This is the turning end of a pool cleaner, where the owner pushes on the cuff of a 38 mm pool hose. Heights count from the top of a thrust washer, 43 x 48 mm, on which it rests. Below, it turns in a plastic bush of 43 mm bore that narrows by 0.6° a side and ends at -33.7 mm. A water tube 32 mm across stands inside up to -3.2 mm, and suction must also reach the space round that tube. Above, a collar holds it in: a 48.6 mm pocket with its shoulder at 2.8 mm, then a 46 mm opening up to 10.8 mm. Pulling the hose off loads it with 150 N. It works in sun and chlorine, 40,000 a year.

The spigot stands in the sun, so ASA, injection-moulded. The mould parts at the edge of the thrust flange, so no seam crosses the journal or the spigot, where it would scrape or leak.

The spigot is 38 mm at the tip and rises to 39.2 mm over 24 mm, so the cuff tightens as it goes on and stops at a 45 mm shoulder clear of the collar. The journal follows the bush's taper with 0.2 mm a side.

The flange is 48 mm across and 2 mm thick, which leaves 0.8 mm of end play. It laps under the collar by 0.85 mm all round, 126 mm², so 150 N presses with 1.2 MPa. The bore goes from 38.9 mm at its lower end to 38.4 mm at the water tube's top, which leaves a ring at least 3.2 mm wide for the suction, and then narrows into the spigot.

The part in FreeCAD (millimetres):

```python
"""Swivel connector. Z runs up its axis; the top of the thrust washer, from which the brief counts heights, is at Z = 431.2."""

import math
import FreeCAD as App
import Part
from FreeCAD import Vector

DRAFT = math.tan(math.radians(0.6))
HOUSING_TOP = 429.5
BUSH_FLANGE = 1.2
BUSH_LENGTH = 32
BUSH_BORE_R = 21.5
THRUST_R, THRUST, WASHER = 24, 2, 0.5  # suction draws the connector's flange onto a PTFE washer
SWIVEL_PLAY = 0.2
HOSE_STOP, HOSE_STOP_R, TIP = 451.5, 22.5, 476
SPIGOT_R, SPIGOT_ROOT_R = 19, 19.6  # takes the push-on cuff of a 38 mm (1 1/2 inch) pool hose
SPIGOT_WALL = 2.4


def outline(corners):
    points = [Vector(corner[0], 0, corner[1]) for corner in corners]
    edges = []
    start = end = points[0]
    for i, corner in enumerate(corners[1:], 1):
        point = points[i]
        if len(corner) == 2:
            edges.append(Part.LineSegment(end, point).toShape())
            end = point
            continue
        radius = corner[2]
        back = (points[i - 1] - point).normalize()
        ahead = (points[(i + 1) % len(points)] - point).normalize()
        half = back.getAngle(ahead) / 2
        reach = radius / math.tan(half)
        middle = point + (back + ahead).normalize() * (radius / math.sin(half) - radius)
        edges.append(Part.LineSegment(end, point + back * reach).toShape())
        end = point + ahead * reach
        edges.append(Part.Arc(point + back * reach, middle, end).toShape())
    edges.append(Part.LineSegment(end, start).toShape())
    return Part.Face(Part.Wire(edges))


BUSH_TOP = HOUSING_TOP + BUSH_FLANGE
BUSH_LOW = HOUSING_TOP - BUSH_LENGTH
THRUST_LOW = BUSH_TOP + WASHER

root, bore, low = BUSH_BORE_R - SWIVEL_PLAY, HOSE_STOP_R - 3.5, BUSH_LOW + 1
tail = root - BUSH_LENGTH * DRAFT
inside = [(SPIGOT_R - SPIGOT_WALL, TIP), (SPIGOT_ROOT_R - SPIGOT_WALL, HOSE_STOP + 1, 2), (bore, HOSE_STOP - 3, 2), (bore + 0.45, low)]
journal = [(tail - 0.5, low), (tail, low + 0.8), (root, THRUST_LOW, 0.15), (THRUST_R, THRUST_LOW), (THRUST_R - 0.05, THRUST_LOW + THRUST),
           (HOSE_STOP_R + 0.2, THRUST_LOW + THRUST, 0.3)]
profile = outline([*inside, *journal, (HOSE_STOP_R, HOSE_STOP - 0.5, 1.5), (SPIGOT_ROOT_R, HOSE_STOP + 0.5, 0.5), (SPIGOT_R, TIP, 1)])

result = profile.revolve(Vector(0, 0, 0), Vector(0, 0, 1), 360)
Part.show(result)
```
